In a powered prosthetic ankle, a small bellows coupling runs inside the hollow ankle pin and turns an angle sensor with the foot. This part joins the coupling's outer end to the pin. Measured inward from the pin's end face, the pin has a bore of 8.5 mm, and the coupling's hub starts at 5.4 mm. That hub has a 4 mm bore with slotted, springy walls and takes 4 mm of length. A cap closes the space 3.2 mm outside the pin's end. The load is only the sensor's friction. With the ankle at neutral, the fitter must be able to turn the sensor to the middle of its track from outside, and then fix it for good. We need 1,000 a year.

The anchor is a stepped plug, turned from 6061 bar and parted off. Its 8.46 mm body leaves 0.02 mm all round in the pin's bore, enough for a film of adhesive. The plug therefore turns freely until the bond sets, which is what the adjustment needs.

A 10 mm head, 1 mm thick, stops on the pin's end face and fixes the depth. It stays 2.2 mm clear of the cap. A slot 1.5 mm wide and 1.5 mm deep across the head takes a screwdriver, so the fitter can turn the sensor to mid-track from outside.

The inner spigot is 4.03 mm across and 4 mm long. It is 0.03 mm larger than the coupling's bore, so the slotted hub springs onto it without play. Chamfers of 0.4 mm on spigot and body lead both into place.

CAD program (CadQuery, mm):

```python
"""Coupling anchor. With the ankle at neutral it is turned by its slot until the wiper reads mid-track, and then bonded.
z runs outward along the ankle axis from the middle of the foot; the pin's end face lies at z = 22.5."""

import cadquery as cq

ANKLE_BORE = 8.5
ANKLE_TO = 22.5
TEAR_FLOOR = 24.2
SENSOR_T = 4
SENSOR_SEAT = 4.3
SENSOR_SHAFT, COUPLING, SPIGOT = (3, 2, 6), (7, 5.6, 22), (4, 4)  # diameter, hub, length; bellows, ends, length; diameter, length
SPIGOT_GRIP = 0.03
ANCHOR_SLOT = (1.5, 1.5)
EXTENSION_L = 13
GLUE = 0.04


def half_section(points):
    """A closed outline of (radius, z), to be revolved about z."""
    return cq.Workplane("XZ").polyline(points).close()


SENSOR_BACK = -TEAR_FLOOR + SENSOR_SEAT - SENSOR_T
SENSOR_FACE = SENSOR_BACK + SENSOR_T
EXTENSION_FROM = SENSOR_FACE + SENSOR_SHAFT[1]
EXTENSION_TO = EXTENSION_FROM + EXTENSION_L
ANCHOR_FROM = EXTENSION_TO + COUPLING[2]


def anchor_profile():
    r, plug, tip = (SPIGOT[0] + SPIGOT_GRIP) / 2, ANKLE_BORE / 2 - GLUE / 2, ANCHOR_FROM - SPIGOT[1]
    return [(r - 0.4, tip), (r, tip + 0.4), (r, ANCHOR_FROM), (plug - 0.4, ANCHOR_FROM), (plug, ANCHOR_FROM + 0.4), (plug, ANKLE_TO), (5, ANKLE_TO), (5, ANKLE_TO + 1)]


outside = anchor_profile()
anchor = half_section([(0, outside[0][1]), *outside, (0, outside[-1][1])]).revolve(360, (0, 0), (0, 1))
slot = (
    cq.Workplane("XY", origin=(0, 0, outside[-1][1] - ANCHOR_SLOT[1]))
    .box(12, *ANCHOR_SLOT, centered=(True, True, False))
)

result = anchor.cut(slot)
```
